- Tray under two lift-out water tanks of a cleaning dock, and the bright metallic strip round its front.
- Datum: middle of the dock's back, at the tray's underside; y forward, z up.
- Housing above, at z 28: 357 mm wide, front at y 237, corner radius 38, flush. It is fixed down at (±35, 190).
- Tower below: carries the tray at (±157, 171) and (±168, 155). Above z 0 it fills all behind y 146 at the sides and y 124 in the middle.
- Tanks: 2.1 and 1.2 kg full, at x -165 to -60 and x 100 to 165, undersides at z 28, rear edges on the tower. Feet 12 mm across reach down 12.5 mm, at x -148, -76, 117 and 148, each at y 154 and 212.
- Valve sockets: Ø19.9, standing at z 2.5, at (±132, 200).
- Hoses pass to the tower at (±134, 155), through Ø11 holes.
- Lamp: 12 × 4 mm, front middle, z 5.
- Drips must not reach the tower.
- 200,000 a year.

Tray and trim can be one piece, which saves a tool and a joint. ABS moulds well and takes the metallic paint. The tray has a 2.5 mm floor and walls and draws straight, except for one slide that forms the lamp's hole.

The tanks' rear edges stand on the tower, so the tray only has to carry their fronts. Four ribs 2.2 mm thick run back from the front wall and rise to z 28. Three of them lie under the tanks, clear of the feet. At full thickness they would be up to 88% as thick as the 2.5 mm front wall where they meet it, and sink marks would show through the metallic paint. So over their last 5 mm they are only 1.5 mm thick, 60% of the wall.

Rings 25 mm across hold the valve sockets upright, so that each tank's valve finds its socket. Round each hose hole a collar stands 4.5 mm above the floor. It keeps drips on the floor out of the hole. The tray has no back wall, only a 0.3 mm gap to the tower, which holds mains wiring. Drips that gather on a flat floor would run out there, so a lip 1.5 mm thick stands along the whole back edge, 4.5 mm above the floor, like the collars. The ribs stop at least 3 mm short of it, so that water can spread. About 29,600 mm² of floor then holds 0.13 l, some 2,600 drips of 0.05 ml, until it is wiped out. A lip of the same size fences off the lamp, as the lamp's hole starts only 0.5 mm above the floor. It stands 10 mm to each side of the lamp and 25 mm behind it, where the lamp's lead has risen enough to pass over. The four screws into the tower have sealing washers, as water can stand round them. A spill that tops the lip still runs over, and down the hose holes too, as their collars are no higher. It then reaches the tower, so a spill test on the whole dock must show that the mains parts stay safe.

Two tall bosses take the housing's screws. They are cored from below, so that their thick sections don't sink. Four plain holes of 3.9 mm take the screws into the tower.

The model, in CadQuery:

```python
"""Band. The bright band is the rim of the tray that the tanks stand on.

The origin here is 203 mm under the brief's datum, and x and y run the other way: the front is toward -y.
"""

from math import atan2, cos, pi, radians, sin, tan
import cadquery as cq

DRAFT = 0.5
LARGE = 3.5  # thread-forming screws
PILOT = 2.8
CLEAR = 3.9
BOSS = 7.4
HALF_W, FRONT, FRONT_R = 182, -241, 42  # the dock's plan at its widest line, at PLINTH_LOW
LEAN = 1
PLINTH_LOW = 25
BAND_Z = 203
SEAM = 231
BAND_END = -146
BAY = [(149.5, -183.5, 6), (93, -146, 150), (39, -127.5, 100)]  # half of the tower's front wall: x, y, corner radius
VALVE_X, VALVE_Y = 132, -200
HOUSING_WELLS = [(35, -190), (-35, -190)]
BAND_SCREWS = [(s * x, y) for s in (1, -1) for x, y in ((157, -171), (168, -155))]
HOSE_HOLES = [(134, -155), (-134, -155)]
FAR = 600


def slope(angle):
    return tan(radians(angle))


def lean(z):
    """How far the dock's walls have come in at this height."""
    return (z - PLINTH_LOW) * slope(LEAN)


def rect(x0, x1, y0, y1, start, end):
    """A drafted block that has its full size at start and narrows toward end."""
    return (
        cq.Workplane("XY", origin=((x0 + x1) / 2, (y0 + y1) / 2, start))
        .rect(abs(x1 - x0), abs(y1 - y0))
        .extrude(end - start, taper=DRAFT)
    )


def discs(spots, d, start, end, draft=DRAFT):
    """Round pins that have diameter d at start and narrow toward end."""
    return cq.Workplane("XY", origin=(0, 0, start)).pushPoints(spots).circle(d / 2).extrude(end - start, taper=draft)


def dock(bottom, inset=0):
    """The dock's plan at the seam, drafted down to bottom; its back is cut away later."""
    i = lean(SEAM) + inset
    w, y, r = HALF_W - i, FRONT + i, FRONT_R - i
    return (
        cq.Workplane("XY", origin=(0, 0, SEAM))
        .moveTo(w, -i)
        .lineTo(-w, -i)
        .lineTo(-w, y + r)
        .tangentArcPoint((r, -r))
        .lineTo(w - r, y)
        .tangentArcPoint((r, r))
        .close()
        .extrude(bottom - SEAM, taper=DRAFT)
    )


def bay(start, inset):
    """The bay in the tower's front wall; the wall is set back by inset at start, and by its draft above."""
    height = 40
    grow = inset + height * slope(DRAFT)
    (x0, y0, _), (x1, y1, r1), (x2, y2, r2) = BAY
    side, shoulder = atan2(x0 - x1, y1 - y0), atan2(x1 - x2, y2 - y1)  # directions the walls face
    right = []
    for x, y, r, a, b in ((x1, y1, r1, side, shoulder), (x2, y2, r2, shoulder, pi / 2)):
        middle, reach = (a + b) / 2, r / cos((b - a) / 2)
        cx, cy = x - reach * cos(middle), y - reach * sin(middle)
        right += [(cx + (r + grow) * cos(t), cy + (r + grow) * sin(t)) for t in (a, middle, b)]
    left = [(-x, y) for x, y in reversed(right)]
    return (
        cq.Workplane("XY", origin=(0, 0, start + height))
        .moveTo(left[5][0], -200)
        .lineTo(right[0][0], -200)
        .lineTo(*right[0])
        .threePointArc(right[1], right[2])
        .lineTo(*right[3])
        .threePointArc(right[4], right[5])
        .lineTo(*left[0])
        .threePointArc(left[1], left[2])
        .lineTo(*left[3])
        .threePointArc(left[4], left[5])
        .close()
        .extrude(-height - 1, taper=DRAFT)
    )


def tower_front(start, end, inset):
    """The middle of the tower's front, behind the bay."""
    return (
        cq.Workplane("XY", origin=(0, -130, start))
        .rect(191, 40)
        .extrude(end - start)
        .cut(bay(start, inset))
    )


front = FRONT + lean(SEAM)  # outer face of the front wall, at its top
band = dock(BAND_Z).cut(dock(BAND_Z + 2.5, 2.5))

# ribs: three under the tanks, the one at -62 beside them; thinner at the front wall, against sink marks
for x in (-108, -62, 66, 108):
    for half, start, end in ((1.1, front + 7.5, BAND_END - 5), (0.75, front + 1.5, front + 9)):
        band = band.union(rect(x - half, x + half, start, end, BAND_Z + 2, SEAM))

# valve seats
seats = [(s * VALVE_X, VALVE_Y) for s in (1, -1)]
band = band.union(
    discs(seats, 25, BAND_Z + 2, BAND_Z + 9).cut(discs(seats, 20, BAND_Z + 2, BAND_Z + 9, -DRAFT))
)

# screw bosses, cored out from below
boss = BOSS + 1.6
depth = SEAM - 3.2 * LARGE
band = (
    band.union(discs(HOUSING_WELLS, boss, SEAM, BAND_Z + 2.2, -DRAFT))
    .cut(discs(HOUSING_WELLS, PILOT + 0.08, SEAM, depth))
    .cut(discs(HOUSING_WELLS, boss - 3.2, depth - 2, BAND_Z, -DRAFT))
)

# lip round the lamp
widening = 5 * slope(DRAFT)
band = band.union(
    rect(-17.5, 17.5, front + 1.5, -202.5, BAND_Z + 2, BAND_Z + 7).cut(
        rect(-16 - widening, 16 + widening, front, -204 + widening, BAND_Z + 7, BAND_Z + 2)
    )
)

# lip along the back edge: the cuts for the tower, which follow, leave 1.5 of these
band = band.union(tower_front(BAND_Z + 2, BAND_Z + 7, lean(BAND_Z) - 1.8))
for s in (1, -1):
    band = band.union(rect(s * 93.5, s * 177, BAND_END - 1.8, -110, BAND_Z + 2, BAND_Z + 7))

band = band.cut(cq.Workplane("XY").box(2 * FAR, 130, FAR, centered=(True, False, False)).translate((0, -120, 0)))
band = band.cut(tower_front(BAND_Z - 1, SEAM + 1, lean(BAND_Z) - 0.3))
for s in (1, -1):
    band = band.cut(rect(s * 95, s * FAR, BAND_END - 0.3, 0, BAND_Z - 1, SEAM + 1))

band = (
    band.union(discs(HOSE_HOLES, 15, BAND_Z + 2, BAND_Z + 7))  # collars keep drips out of the hose holes
    .cut(discs(BAND_SCREWS, CLEAR, BAND_Z, BAND_Z + 3, 0))  # these screws have sealing washers
    .cut(discs(HOSE_HOLES, 11.2, BAND_Z + 7, BAND_Z))
    .cut(cq.Workplane("XY").box(12, 8, 4).edges("|Y").fillet(1.9).translate((0, FRONT + 4, BAND_Z + 5)))
)

result = band
```
